Design the tool body that joins a suction cup's spring plunger to the spindle of a placing head. The spindle's flange is 68 mm across, with M5 threads on a 40 mm square and two 4 mm pins, 52 mm apart, that stand out 5 mm. Vacuum arrives at its centre through a 4 mm bore in a flush steel face 14 mm wide. The plunger has an M10 x 1 thread, 10 mm long, and a 14 mm hexagon that a spanner must reach. The cup carries 0.3 kg, and everything below the flange may weigh 3 kg. Tools are exchanged by hand in a clean hall; 40 bodies a year.

The shape is round about one axis, so it is turned from 6061, then drilled and anodised. It weighs under 0.1 kg, which leaves the payload to the part.

A disc matches the 68 mm flange. At 6 mm thick it covers the pins, whose 4.1 mm holes let the tool slide on by hand while still locating it. Four M5 screws hold it from below.

A 16 mm boss carries the plunger. It ends 22 mm under the flange, while the screw heads end at 11 mm, so a spanner reaches the hexagon freely. The M10 x 1 thread is 12 mm deep for the plunger's 10 mm.

Vacuum passes through a 4 mm bore. Round its top, a recess 9 mm wide and 1.2 mm deep takes an O-ring with a 1.5 mm cord. The spindle's steel face squeezes it by 0.3 mm, or 20%.

CAD program (build123d, mm):

```python
"""Nozzle. The tool: it hangs under z = 0, with a recess for the O-ring and a fine thread for the plunger."""

from build123d import *

LEAD_IN = 0.5  # chamfer on the disc's upper rim and the boss's lower end
CLEAR = {3: 3.4, 4: 4.5, 5: 5.5, 6: 6.6, 8: 9, 10: 11}  # ISO 273 medium
WAYS = {"+X": (1, 0, 0), "-X": (-1, 0, 0), "+Y": (0, 1, 0), "-Y": (0, -1, 0), "+Z": (0, 0, 1), "-Z": (0, 0, -1)}
CUT = Mode.SUBTRACT


def both(half, about=0):
    """Two places, one to each side of a middle."""
    return about - half, about + half


def grid(xs, ys, zs):
    """Every spot that the given coordinates make."""
    xs, ys, zs = (v if isinstance(v, (list, tuple)) else [v] for v in (xs, ys, zs))
    return [(x, y, z) for x in xs for y in ys for z in zs]


def frame(origin, x, z):
    """A place whose own x and z point the named ways."""
    return Location(Plane(origin, x_dir=WAYS[x], z_dir=WAYS[z]))


def facing(spot, way):
    """A place on a face that looks the named way."""
    return frame(spot, "+Y" if way[1] == "X" else "+X", way)


SPINDLE_BORE = 4
FLANGE_D = 68
TOOL_HOLES, TOOL_DOWELS = grid(both(20), both(20), 0), grid(both(26), 0, 0)  # M5 on a 40 square and two 4 mm dowels
NOZZLE_T = 6
NOZZLE_L = 22
NOZZLE_BOSS = 16
NOZZLE_THREAD = (10, 1, 12)


def bore(way, spots, d, depth):
    with Locations(*[facing(spot, way) for spot in spots]):
        Cylinder(d / 2, depth, align=(Align.CENTER, Align.CENTER, Align.MAX), mode=CUT)


def outline(plane, corners):
    """A closed sketch; a corner (u, v, radius) is rounded."""
    with BuildSketch(plane) as sketch:
        with BuildLine():
            Polyline(*[corner[:2] for corner in corners], close=True)
        make_face()
        for u, v, radius in (corner for corner in corners if len(corner) == 3):
            fillet(sketch.vertices().sort_by_distance((u, v, 0))[0], radius)
    return sketch.sketch


def lathe(*corners):
    """Turns the half section (radius, z) about z."""
    revolve(outline(Plane.XZ, corners), Axis.Z)


r, (size, pitch, deep) = NOZZLE_BOSS / 2, NOZZLE_THREAD
with BuildPart() as nozzle:
    lathe((0, 0), (FLANGE_D / 2 - LEAD_IN, 0), (FLANGE_D / 2, -LEAD_IN), (FLANGE_D / 2, -NOZZLE_T), (r, -NOZZLE_T), (r, LEAD_IN - NOZZLE_L),
          (r - LEAD_IN, -NOZZLE_L), (0, -NOZZLE_L))
    bore("+Z", [(0, 0, 0)], 9, 1.2)
    bore("+Z", [(0, 0, 0)], SPINDLE_BORE, NOZZLE_L)
    bore("-Z", [(0, 0, -NOZZLE_L)], size, deep)
    bore("-Z", [(0, 0, -NOZZLE_L)], size - pitch, deep + 3 * pitch)
    bore("+Z", TOOL_HOLES, CLEAR[5], NOZZLE_T)
    bore("+Z", TOOL_DOWELS, 4.1, NOZZLE_T)

result = nozzle.part
```
